Background: a camera looks along the jet of a robot's water monitor, from below the barrel. It sits in a round can, and this part holds the can and shields the view. Datum: the camera's axis and the rear mounting face.

1. Rear: a clamp block on the barrel, with four M5 screws from behind at ±38 sideways and ±24 up and down, reaching 15 mm in.
2. Can: pressed in from the front, with a seat 62.1 mm across and 12 long and a flange of 76. Behind the seat it is 61 across, and it reaches 44 in. It must not creep out under vibration.
3. The camera and its cable need 80 mm from rear face to flange.
4. Above, a sleeve slides 52 from the axis. Below, at full depression, the tracks pass: stay within 40.
5. Spray from the nozzle above; heat. The camera tilts with the jet, from 5 degrees below level to 92 above. 120 a year.

The press seat decides the process: a true 62 mm bore, square to the front face. It is milled from a block of 6061 with the outline in the same set-up, then faced and tapped at the back.

The body is 80 mm long. It reaches 46 mm above the axis and 38 below, 6 mm short of the sliding sleeve. Under the bore the wall is 7 mm; beside it there are 19 mm, which gives the screws their depth. All four corners are cut off.

Over the flange a visor runs on for another 14 mm. It is bored to 82 mm, so the 76 mm flange passes under it by 3 mm. With the jet level, drips from the nozzle stay off the window. But the visor's lip is only 9 mm ahead of the glass, so from about 10 degrees of elevation they fall past it onto the window. That miss stands: a longer visor only shifts the angle, and none covers a camera that looks straight up. The robot's manual must warn of drops in the picture when the jet is raised.

The press alone could creep, so two M5 screws from each side bear on the can behind its seat. The four rear threads are 18 mm deep for 15 mm of screw. Two more M5 threads lie in each side near the back.

The part in OpenSCAD (millimetres):

```openscad
/* Camera hood. z runs forward along the jet and y up, from an origin on the barrel's axis: the camera's axis is at x = 0, y = -112, and the rear mounting face at z = 228. */

$fn = 180;
eps = 0.01;

// Rotations that turn +z to the way a face looks
UP = [0, 0, 0];
DOWN = [180, 0, 0];
BOTH = [1, -1];

PITCH = 0.8; // M5
CLAMP_Z = [198, 228];
JET_CAMERA_Y = -112;
HOOD_END = 308;
HOOD_BOLT = [38, 24];
CAN_D = 62;
HOOD_SCREWS = [for (s = BOTH) [JET_CAMERA_Y + s * 15, 242]];
VISOR_L = 14;
HOOD_LOCKS = [270, 286];
CORNER_R = 4;

function square_of(x, y) = [for (i = BOTH, j = BOTH) [i * x, j * y]];

// The corners of one half, and the same on the other side of x = 0.
function mirrored(corners) = concat(
    corners,
    [for (i = [len(corners) - 1 : -1 : 0]) [-corners[i][0], corners[i][1]]]
);

function hood_corners() = [[32, JET_CAMERA_Y - 38], [50, JET_CAMERA_Y - 27]];

function hood_bolts(z) = [for (p = square_of(HOOD_BOLT[0], HOOD_BOLT[1])) [p[0], JET_CAMERA_Y + p[1], z]];

// A polygon with rounded corners.
module outline(corners, r) {
    offset(r = r) offset(delta = -r) polygon(corners);
}

module block(x0, x1, y0, y1, z0, z1) {
    translate([x0, y0, z0]) cube([x1 - x0, y1 - y0, z1 - z0]);
}

// Holes from faces that look along out; sink is the diameter of a 90 degree countersink or lead-in.
module drill(points, out, d, depth, sink = 0) {
    for (p = points) translate(p) rotate(out) {
        translate([0, 0, -depth]) cylinder(d = d, h = depth + eps);
        if (sink > 0)
            translate([0, 0, -(sink - d) / 2])
                cylinder(r1 = d / 2, r2 = sink / 2 + eps, h = (sink - d) / 2 + eps);
    }
}

// Blind tapped holes: the tap drill runs some pitches past the thread.
module tap(points, out, size, depth, past = 3) {
    drill(points, out, size, depth);
    drill(points, out, size - PITCH, depth + past * PITCH);
}

difference() {
    translate([0, 0, CLAMP_Z[1]])
        linear_extrude(HOOD_END + VISOR_L - CLAMP_Z[1])
            outline(mirrored(concat(hood_corners(), [[50, JET_CAMERA_Y + 30], [30, JET_CAMERA_Y + 46]])), CORNER_R);

    block(-60, 60, JET_CAMERA_Y - 50, JET_CAMERA_Y + 26, HOOD_END, HOOD_END + VISOR_L + eps);
    drill([[0, JET_CAMERA_Y, HOOD_END + VISOR_L]], UP, 82, VISOR_L);
    drill([[0, JET_CAMERA_Y, HOOD_END]], UP, CAN_D, HOOD_END - CLAMP_Z[1] + eps, CAN_D + 1);
    tap(hood_bolts(CLAMP_Z[1]), DOWN, 5, 18);
    for (s = BOTH) {
        drill([for (z = HOOD_LOCKS) [s * 50, JET_CAMERA_Y, z]], [0, s * 90, 0], 5, 25);
        tap([for (p = HOOD_SCREWS) [s * 50, p[0], p[1]]], [0, s * 90, 0], 5, 10);
    }
}
```
